The fixed core of a small brushless motor, 3,200 a year, carries the stator and both shaft bearings. Heights count from the arm it sits on: four M2 screws come up through the arm on a 12 mm circle, to at most 2.5 mm; the wound stator has a 6.5 mm bore, lies from 4.3 to 9.3 mm, and its windings hang 0.9 mm lower; two 2 × 5 × 2.5 mm bearings start at 0.2 and 6.8 mm, and a rotating ring 20 mm across begins at 3.9 mm. The shaft turns at up to 45,000 rpm, pulls upward with 5 N on the lower bearing and puts up to 0.035 N m on the stator.

At this speed the two bearings must be in line, so the tube and both seats are turned in one chucking from 6061-T6 bar, the seat beyond the step with a back-boring tool. The lugs are then milled and tapped.

The seats are 4.986 to 4.992 mm, a light press for a 5 mm bearing, and leave a 0.7 mm wall. Between them a step of 4.2 mm bore stays. The shaft's pull drives the lower bearing up against it, so thrust doesn't hang on the press fit.

The tube is 6.44 mm outside, which leaves 0.03 mm all round for bonding the stator. A 7.6 mm shoulder at 4.3 mm sets its height.

The foot is a 9.6 mm hub 2.5 mm thick, with four lugs 4.2 mm wide. Its top is 0.9 mm below the windings and 1.4 mm below the rotating ring. The lugs leave 1.1 mm of metal round each thread. Full torque asks 0.035 / (4 × 0.006) = 1.5 N of each screw.

The part in CadQuery (millimetres):

```python
"""Motor base."""

import math
import cadquery as cq

M2 = 2
SEAT_PCD = 12
LUG_ANGLES = (45, 135, 225, 315)
BASE_T, BASE_HUB_D, LUG_W, LUG_REACH = 2.5, 9.6, 4.2, 8.1
TUBE_D, SHOULDER_D, STEP_D = 6.5, 7.6, 4.2
BEARING_D = 5
BEARING_W = 2.5
BEARING_SEAT_D = BEARING_D - 0.01
STATOR_H = 5
STATOR_Z = 4.3
STATOR_TOP = STATOR_Z + STATOR_H
BEARINGS_Z = (0.2, STATOR_TOP - BEARING_W)
BOND = 0.03
LEAD_IN = 0.15


def turned_section(points):
    """A round piece from its half section (radius, z)."""
    return cq.Workplane("XZ").polyline(points).close().revolve(360, (0, 0), (0, 1))


low, high = BEARINGS_Z[0] + BEARING_W, BEARINGS_Z[1]
bore, tube, lead = BEARING_SEAT_D / 2, TUBE_D / 2 - BOND, LEAD_IN

# each bar makes two opposite lugs
lug_bar = cq.Workplane("XY").rect(2 * LUG_REACH, LUG_W).extrude(BASE_T).edges("|Z").chamfer(0.9)
base = (
    cq.Workplane("XY")
    .circle(BASE_HUB_D / 2)
    .extrude(BASE_T)
    .union(lug_bar)
    .union(lug_bar.rotate((0, 0, 0), (0, 0, 1), 90))
)
# round the corners between the lugs and the hub
base = (
    base.edges("|Z")
    .filter(lambda e: abs(math.hypot(e.Center().x, e.Center().y) - BASE_HUB_D / 2) < 0.01)
    .fillet(0.8)
)
base = (
    base.faces(">Z")
    .workplane(origin=(0, 0, 0))
    .polarArray(SEAT_PCD / 2, 0, 360, len(LUG_ANGLES))
    .hole(M2)
    .rotate((0, 0, 0), (0, 0, 1), LUG_ANGLES[0])
)

base = base.union(turned_section([
    (0, BASE_T), (SHOULDER_D / 2, BASE_T), (SHOULDER_D / 2, STATOR_Z), (tube, STATOR_Z),
    (tube, STATOR_TOP - lead), (tube - lead, STATOR_TOP), (0, STATOR_TOP),
]))
base = base.cut(turned_section([
    (0, 0), (bore + lead, 0), (bore, lead), (bore, low), (STEP_D / 2, low), (STEP_D / 2, high),
    (bore, high), (bore, STATOR_TOP - lead), (bore + lead, STATOR_TOP), (0, STATOR_TOP),
]))

result = base
```
